A bath's floor is clamped between a waste fitting and this part, from which the trap hangs. Heights are from the top of the trap's inlet neck.

- Bath: its flat underside is at 31 mm, with a rubber washer 2 mm thick, 67 mm across and 47.8 mm in the bore against it.
- Waste: male G1 1/2. Its end comes down to between 3 and 18 mm, depending on the bath.
- Trap neck: a 45.2 mm bore down to -5.6, then a ledge with a 40.8 mm hole down to -7.6. A 42 x 2 O-ring seals here.
- The trap must turn on this part but never drop off. Water and pressure pull with about 20 N.
- A fitter tightens it by hand from below, with wet hands.
- Passage at least 700 mm², water up to 95 °C.
- 50,000 a year. Our moulds have slides but no unscrewing cores.

Polypropylene stands the hot water and is elastic enough to snap in. The spigot's barb overlaps the ledge by 0.55 mm on a 20.4 mm radius, a strain of 2.7% for a moment. Its upper face is square, so the hanging trap can't work it out. The O-ring sits above, on a 42 mm seat, squeezed by 20%.

The G1 1/2 thread runs nearly the collar's full depth, so waste ends at any height in the range engage. A shoulder about 2 mm above the neck stops the waste before it can press on the snap. Without unscrewing cores the thread is cut on the lathe after moulding, into a 3.5 mm relief where the tool runs out.

The 71 mm flange has a recess 1 mm deep that keeps the washer centred. Six rounded ribs give wet hands a grip. The spigot's bore is 36.8 mm, or 1,060 mm².

The model, in CadQuery:

```python
"""Collar. z = 0 is the underside of its body, 0.2 above the top of the trap's neck; the spigot reaches below it."""

import cadquery as cq
from math import radians, tan

G_R = 47.8 / 2
G_PITCH = 2.309
G_FLANK, G_ROOT = 55 / 2, 0.385  # its flank angle, and its width at the root
FEMALE_R, RIDGE_R, RIDGE_DRAFT = G_R + 0.2, 45 / 2, 0.22  # its inside thread at full depth, in a drafted bore of 45 to 45.44
RUN_OUT = 3.5  # the inside threads are cut after moulding, up to a relief, for want of unscrewing cores
PLAY = 0.2
COLLAR_Z = 47
GLAND = 1.6
GLAND_W = 2.8
INLET_R, INLET_GLAND_Z = 22.6, -3  # the collar's spigot goes down into the trap, so the waste has the collar's whole depth
LEDGE_R, LEDGE_T, BARB, BARB_L, SPIGOT_BORE_R = 20.4, 2, 0.55, 2.5, 18.4  # its square barb snaps under a ledge, beyond the O-ring
LEDGE_Z = INLET_GLAND_Z - GLAND_W - LEDGE_T
HEEL_Z, CATCH_Z = LEDGE_Z + LEDGE_T + PLAY, LEDGE_Z - 0.1
COLLAR_H, COLLAR_R, COLLAR_BAND_R, COLLAR_BAND_Z = 30, 26.1, 26.8, 14
COLLAR_FLANGE_R, COLLAR_FLANGE_T, COLLAR_RECESS = 35.5, 3.2, 1
COLLAR_FLOOR = COLLAR_H - COLLAR_RECESS
COLLAR_STOP, COLLAR_RELIEF_Z, COLLAR_TURNS = 2, 2.2, 12  # the thread runs down to a shoulder that stops the waste
RIBS, COLLAR_TURN = 6, 51
COLLAR_RIB = [(0.3, 26.5, 1.1), (4, 27.3, 1.4), (11, 27.8, 1.65), (19, 28.1, 1.8), (28, 28.5, 1.95)]  # z, crest, half width
LOWER_SEAL_R = 33.5
BODY_Z = 65
BORE_R = 20.5
BODY_TURN = 8


def slope(angle):
    return tan(radians(angle))


def turned(profile, rounds=()):
    """Revolves (r, z) corners about z; rounds: (corner's number, radius)."""
    section = cq.Sketch().polygon([*profile, profile[0]])
    for k, radius in rounds:
        corner = cq.selectors.NearestToPointSelector((*profile[k], 0))
        section = section.reset().vertices(corner).fillet(radius)
    return cq.Workplane("XZ").placeSketch(section.reset()).revolve(360, (0, 0, 0), (0, 1, 0))


def helix(half, z, turns):
    """Single turns of a right-hand G1 1/2 thread that starts on +x at height z; half: (r, z) corners of the upper flank."""
    path = cq.Wire.makeHelix(G_PITCH, G_PITCH, G_R)
    turn = (
        cq.Workplane("XZ")
        .polyline([*half, *[(r, -h) for r, h in half[::-1] if h]])
        .close()
        .sweep(cq.Workplane(obj=path), isFrenet=True)
    )
    return [turn.translate((0, 0, z + k * G_PITCH)) for k in range(turns)]


def thread_groove(root, past):
    """The upper flank of a groove, from its root to a radius past the crests."""
    return [(root, G_ROOT / 2), (past, G_ROOT / 2 + abs(past - root) * slope(G_FLANK))]


FEMALE_GROOVE = thread_groove(FEMALE_R, RIDGE_R - 0.1)


def rib(rows):
    """A rounded grip rib through rows of z, crest and half width."""
    sections = [
        cq.Workplane("XY", origin=(crest - half - 0.5, 0, z)).slot2D(1 + 2 * half, 2 * half).val()
        for z, crest, half in rows
    ]
    return cq.Workplane(obj=cq.Solid.makeLoft(sections))


def collar_moulding():
    under, land, seat, stem = COLLAR_H - COLLAR_FLANGE_T, INLET_R - PLAY, INLET_R - GLAND, LEDGE_R - PLAY
    collar = turned([(COLLAR_FLANGE_R, under), (COLLAR_FLANGE_R - 0.1, COLLAR_H), (LOWER_SEAL_R + 0.3, COLLAR_H),
                     (LOWER_SEAL_R + PLAY, COLLAR_FLOOR), (0, COLLAR_FLOOR), (0, 0), (COLLAR_R, 0), (COLLAR_R + 0.15, COLLAR_BAND_Z - 1.2),
                     (COLLAR_BAND_R, COLLAR_BAND_Z), (COLLAR_BAND_R + 0.2, under)], [(1, 1.2), (7, 1.5), (8, 1.5), (9, 1)])
    bar = rib(COLLAR_RIB)
    for k in range(RIBS):
        collar = collar.union(bar.rotate((0, 0, 0), (0, 0, 1), k * 360 / RIBS))
    spigot = turned([(0, 0), (land, 0), (land - 0.03, INLET_GLAND_Z), (seat + 0.03, INLET_GLAND_Z), (seat, HEEL_Z), (stem, HEEL_Z), (stem, CATCH_Z),
                     (LEDGE_R + BARB, CATCH_Z), (LEDGE_R + BARB, CATCH_Z - 0.4), (stem - 0.1, CATCH_Z - BARB_L), (0, CATCH_Z - BARB_L)])
    bore = turned([(0, CATCH_Z - BARB_L), (SPIGOT_BORE_R + 0.1, CATCH_Z - BARB_L), (SPIGOT_BORE_R, INLET_GLAND_Z), (BORE_R - 0.5, 0),
                   (BORE_R - 0.4, COLLAR_STOP), (RIDGE_R, COLLAR_STOP), (RIDGE_R + RIDGE_DRAFT, COLLAR_FLOOR - 1.2), (FEMALE_R + 0.1, COLLAR_FLOOR),
                   (0, COLLAR_FLOOR)])
    return collar.union(spigot).cut(bore)


COLLAR_THREAD_Z = BODY_Z - COLLAR_Z + G_PITCH * ((COLLAR_TURN - BODY_TURN) / 360 - 6.5)  # in step with the waste's thread

relief = cq.Workplane("XY", origin=(0, 0, COLLAR_RELIEF_Z)).circle(FEMALE_R + 0.1).extrude(RUN_OUT)
piece = collar_moulding().cut(relief)
for turn in helix(FEMALE_GROOVE, COLLAR_THREAD_Z, COLLAR_TURNS):
    piece = piece.cut(turn)

result = piece
```
